The front bearing of a servo motor, a 6307, must be held endwise in its aluminium flange, since the bore loosens when it reaches 110 °C. The same piece has to centre the holding brake's magnet body.

Take z rearward from the bearing's rear face. The outer ring's face begins at radius 32.8 mm; the seal and inner ring inside that must not be touched. The 80 mm bore continues to z 2.2, where a flat boss face surrounds it. The boss has M5 threads, 13 mm deep, on a 97 mm circle at 45° to the vertical.

The magnet body follows directly behind. It has a 112 mm flange with matching holes and a recess 75 mm across and 2 mm deep. A 48 mm hub turns through the middle. The brake's 14 N m passes through this piece to the flange. Quantity: 1,500 a year.

One turned ring can do both jobs, with its two centring diameters on a common axis. I make it from S235 hollow bar and zinc plate it, except on the spigots and faces.

The front spigot is 79.95 mm across and 2.5 mm long. It enters the bore by 2.2 mm and presses on the bearing's outer ring. The flange then stands 0.3 mm clear of the boss, so the screws clamp the bearing and not the casting. The 66 mm bore starts just outside the seal and leaves 9 mm round the hub.

Behind, a 74.95 mm spigot, 1.5 mm long, centres the magnet body and ends 0.5 mm short of its recess's floor.

The flange is 112 mm across, like the brake's, and 4.5 mm thick. Four 5.5 mm holes let the same screws hold brake and retainer. The brake's torque is 14 / 0.0485 / 4 = 72 N at each screw.

The part in FreeCAD (millimetres):

```python
"""Bearing retainer."""

import math
import FreeCAD as App
import Part
from FreeCAD import Vector

EDGE = 0.5
FIT = 0.05  # a spigot's play, off its diameter
CLEARANCE = {2.5: 2.9, 3: 3.4, 4: 4.5, 5: 5.5, 6: 6.6}
DIAGONALS = (45, 135, 225, 315)
RETAINER_PCD = 97
FRONT_BEARING = (35, 80, 21)
RETAINER_SPIGOT_L = 2.5  # the front spigot enters the casting's 80 mm bore and seats on the bearing's outer ring alone; the retainer's flange stays clear of the boss
RETAINER_OD, RETAINER_BORE, RETAINER_T = 112, 66, 4.5
BRAKE_PILOT_D, BRAKE_PILOT_L = 75, 1.5  # the retainer's rear spigot centres the magnet body
RETAINER_BACK = RETAINER_SPIGOT_L + RETAINER_T
RETAINER_FRONT_SIDE = [((FRONT_BEARING[1] - FIT) / 2 - EDGE, 0), ((FRONT_BEARING[1] - FIT) / 2, EDGE), ((FRONT_BEARING[1] - FIT) / 2, RETAINER_SPIGOT_L),
                       (RETAINER_OD / 2 - EDGE, RETAINER_SPIGOT_L), (RETAINER_OD / 2, RETAINER_SPIGOT_L + EDGE)]
RETAINER_REAR_SIDE = [(RETAINER_OD / 2, RETAINER_BACK - EDGE), (RETAINER_OD / 2 - EDGE, RETAINER_BACK), ((BRAKE_PILOT_D - FIT) / 2, RETAINER_BACK),
                      ((BRAKE_PILOT_D - FIT) / 2, RETAINER_BACK + BRAKE_PILOT_L - EDGE), ((BRAKE_PILOT_D - FIT) / 2 - EDGE, RETAINER_BACK + BRAKE_PILOT_L)]
RETAINER_BORE_SIDE = [(RETAINER_BORE / 2 + EDGE, RETAINER_BACK + BRAKE_PILOT_L), (RETAINER_BORE / 2, RETAINER_BACK + BRAKE_PILOT_L - EDGE),
                      (RETAINER_BORE / 2, EDGE), (RETAINER_BORE / 2 + EDGE, 0)]


def polar(radius, angle):
    return radius * math.cos(math.radians(angle)), radius * math.sin(math.radians(angle))


def section(points):
    """A closed face of lines in the XZ plane."""
    corners = [Vector(x, 0, z) for x, z in points]
    return Part.Face(Part.makePolygon(corners + corners[:1]))


retainer = section(RETAINER_FRONT_SIDE + RETAINER_REAR_SIDE + RETAINER_BORE_SIDE).revolve(Vector(0, 0, 0), Vector(0, 0, 1), 360)
for angle in DIAGONALS:
    x, y = polar(RETAINER_PCD / 2, angle)
    retainer = retainer.cut(Part.makeCylinder(CLEARANCE[5] / 2, RETAINER_BACK + BRAKE_PILOT_L + 2, Vector(x, y, -1)))

result = retainer
Part.show(result)
```
